The sprung drive arm of an indoor cart swings on this pin, 6° each way, whenever the floor rises or falls.

1. Two fixed lugs, each 8 mm thick, have reamed 12 mm holes in line. Their outer faces are 79 mm apart.
2. Between them the arm turns on two sintered bronze bushes, 12 mm in bore and 12 mm long. Each starts 0.5 mm from its lug.
3. Each bush can press on the pin with up to 800 N when the wheel is pushed sideways. Thrust along the axis goes from the bushes to the lugs, not into the pin.
4. It must go in from the outboard side, stay in place under vibration, and come out again in service with ordinary workshop tools.
5. Dry indoor floors; 40 a year.

The holes fix the diameter at 12 mm; I turn it to 11.96 so that it slides through lugs and bushes by hand.

Bending is mild. From the middle of a lug to the middle of a bush is about 10.5 mm, so 800 N makes 8.4 N m, or 50 MPa on 168 mm³. Plain C45 carries that without hardening, and the bush pressure of 800 / (12 × 12) = 5.6 MPa suits sintered bronze at such small swings. Blackening is enough protection indoors.

An 18 mm head, 3 mm thick, stops the pin at the outboard lug. At the other end a groove 11.5 mm in diameter and 1.1 wide takes a standard circlip. It begins 79.5 mm under the head, which leaves 0.5 mm beyond the lugs so that the ring always snaps in. As no thrust reaches the pin, a light ring is sufficient, and circlip pliers release it. The tip is chamfered to find the second lug.

The part in FreeCAD (millimetres):

```python
"""Pivot pin. Under its head at z = 0."""

import FreeCAD as App
import Part
from FreeCAD import Vector

PIN_GROOVE = (11.5, 1.1)
PIVOT_X = 202
PIVOT_L = 56
PIN_D = 12
PIN_HEAD = 18
PIN_HEAD_T = 3
PIN_PLAY = 0.04
BUSH_T = 3
END_PLAY = 0.5
LUG_T = 8
LUG_XS = (PIVOT_X - BUSH_T - END_PLAY - LUG_T, PIVOT_X + PIVOT_L + BUSH_T + END_PLAY)
PIN_GRIP = LUG_XS[1] + LUG_T - LUG_XS[0] + END_PLAY
PIN_L = PIN_GRIP + 3.5


def turned(*points):
    """Half the section of a round piece, from (diameter, z) points."""
    half = [Vector(d / 2, 0, z) for d, z in points]
    return Part.Face(Part.makePolygon(half + half[:1]))


d, (root, wide) = PIN_D - PIN_PLAY, PIN_GROOVE
section = turned((0, -PIN_HEAD_T), (PIN_HEAD - 1, -PIN_HEAD_T), (PIN_HEAD, 0.5 - PIN_HEAD_T), (PIN_HEAD, 0), (d, 0), (d, PIN_GRIP), (root, PIN_GRIP), (root, PIN_GRIP + wide),
                 (d, PIN_GRIP + wide), (d, PIN_L - 0.5), (d - 1, PIN_L), (0, PIN_L))

result = section.revolve(Vector(0, 0, 0), Vector(0, 0, 1), 360)
Part.show(result)
```
